Landing leg of a vertical take-off drone, one under each lift motor. Distances are down from the leg's top face.

- Top: butts against the collar of a plug that screws into the motor mount. The plug's spigot, 25 long, will be turned to suit the leg.
- From 21 to 45 mm it passes a 14.4 mm guide hole in the motor's housing, which takes side load.
- Bottom: bonded in a rubber foot with a 14.1 mm round socket, whose floor is at 307. The ground is at 315.
- Hard landing: 270 N along the leg together with 137 N across it at the ground, from any direction, without a permanent bend.
- It hangs in the airstream and the rotor's wash, so light and slim.
- Grass, gravel, rain, -30 to +45 °C.
- 240 a year.

Side load may come from any direction, so a round tube is right. Guide and socket set 14 mm outside. That leaves wall and alloy to choose.

The worst bending is at the lower edge of the guide, 270 mm above the ground: 137 x 270 = 37,000 N mm. A 1 mm wall gives a section modulus of 124 mm³, so 298 MPa, plus 7 MPa from the load along the leg. The foot also springs about 20 mm aside, so that load bends the leg by a further 270 x 20 = 5,400 N mm, or 44 MPa: about 350 MPa in all. 6061-T6 yields at about 275 and would stay bent. 7075-T6 yields well above 400, so I take that and keep the thin wall.

The part is drawn tube sawn to 307 mm, with no holes or threads: plug and foot are bonded, and a drilled hole near the guide would weaken the very place that works hardest. Paint keeps the weather off the alloy.

CAD program (build123d, mm):

```python
"""Leg."""

from functools import cache
from build123d import *

LEG_D = 14
LEG_WALL = 1
LEG_L = 307
LOW = (Align.CENTER, Align.CENTER, Align.MIN)
HIGH = (Align.CENTER, Align.CENTER, Align.MAX)
CUT = Mode.SUBTRACT


def post(d, height, places, mode=Mode.ADD):
    """Cylinders that rise from each place, or hang from it if the height is negative."""
    with Locations(*places):
        Cylinder(d / 2, abs(height), align=LOW if height > 0 else HIGH, mode=mode)


def bore(d, depth, places):
    post(d, depth, places, CUT)


@cache
def make_leg():
    with BuildPart() as leg:
        post(LEG_D, -LEG_L, [(0, 0, 0)])
        bore(LEG_D - 2 * LEG_WALL, -LEG_L, [(0, 0, 0)])
    return leg.part


result = make_leg()
```
